A spray gun's bracket hits the robot's fork when the wrist bends fully. Hold it further out, by no more than is needed, since every millimetre loads the wrist.

- Tool flange: ISO 9409-1-40-4-M6, so 50 mm outside, a 25 mm recess 6 mm deep, four M6 and a 6 mm pin on a 40 mm circle. Its face lies 95 mm from the bend axis.
- Bracket: flat back with the same hole pattern. Its critical edge lies 45.4 mm off the flange's axis and 2.7 mm ahead of its back.
- Fork: its top and bottom lie 51.5 mm from the bend axis. Between its tines it is open, 70 mm wide and to 93 mm behind that axis.
- The wrist bends ±135°, with the flange at any angle. Keep at least 1.5 mm clear.
- Up to 120 N, 100 mm in front of the flange and 80 mm off its axis.
- 200 a year, in a paint booth.

The length follows from the pose at 135°. There the bracket's edge stands (95 + L + 2.7 - 45.4) / √2 above the bend axis and must reach 53 mm. That gives L = 22.7 mm, so the spacer is 23 mm long and the edge clears the fork by 1.7 mm. The ring's own foot dips 2 mm below the fork's top there, but between the tines: it has 10 mm on each side, and the ring clears the edge at the end of the gap by 4.3 mm.

It is a plain ring, 50 mm outside like the flange, turned from 6061. The load is small for such a section, so weight decides: about 95 g, where steel would be near 270 g. A 20 mm bore runs through it.

A 3 mm spigot fits the flange's 25 mm recess and centres the ring. Four 6.6 mm holes let the bracket's screws pass into the flange. The pin passes a 6.1 mm hole, so it locates the bracket straight from the flange and the spacer adds no error of angle.

6061 does not rust in the booth.

The part in CadQuery (millimetres):

```python
"""Gun spacer."""

import cadquery as cq

FIT = 0.04  # comes off every spigot and shaft that slips into its bore
LEAD = 0.5  # lead-in chamfer
CLEAR = {3: 3.4, 4: 4.5, 5: 5.5, 6: 6.6, 8: 9, 10: 11, 12: 13.5}

TOOL_D = 50
TOOL_PCD = 40
TOOL_RECESS = (25, 6)
GUN_SPACER = (20, 23)  # bore and length; it keeps the bracket clear of the fork at both ends of the bend
BRACKET_DOWEL_HOLE = 6.1
BRACKET_SCREW = 6

bore, length = GUN_SPACER

pilot = (
    cq.Workplane("XY")
    .circle((TOOL_RECESS[0] - FIT) / 2)
    .extrude(-3)
    .faces("<Z")
    .edges()
    .chamfer(LEAD)
)

spacer = (
    cq.Workplane("XY")
    .circle(TOOL_D / 2)
    .extrude(length)
    .edges("%CIRCLE")
    .chamfer(LEAD)
    .union(pilot)
    .faces(">Z")
    .workplane(origin=(0, 0, 0))
    .hole(bore)
    .faces(">Z")
    .edges(cq.selectors.RadiusNthSelector(0))
    .chamfer(LEAD)
)

# Bracket screws and dowel
spacer = (
    spacer.faces(">Z")
    .workplane(origin=(0, 0, 0))
    .polarArray(TOOL_PCD / 2, 45, 360, 4)
    .hole(CLEAR[BRACKET_SCREW])
    .faces(">Z")
    .workplane(origin=(0, 0, 0))
    .pushPoints([(-TOOL_PCD / 2, 0)])
    .hole(BRACKET_DOWEL_HOLE)
)

result = spacer
```
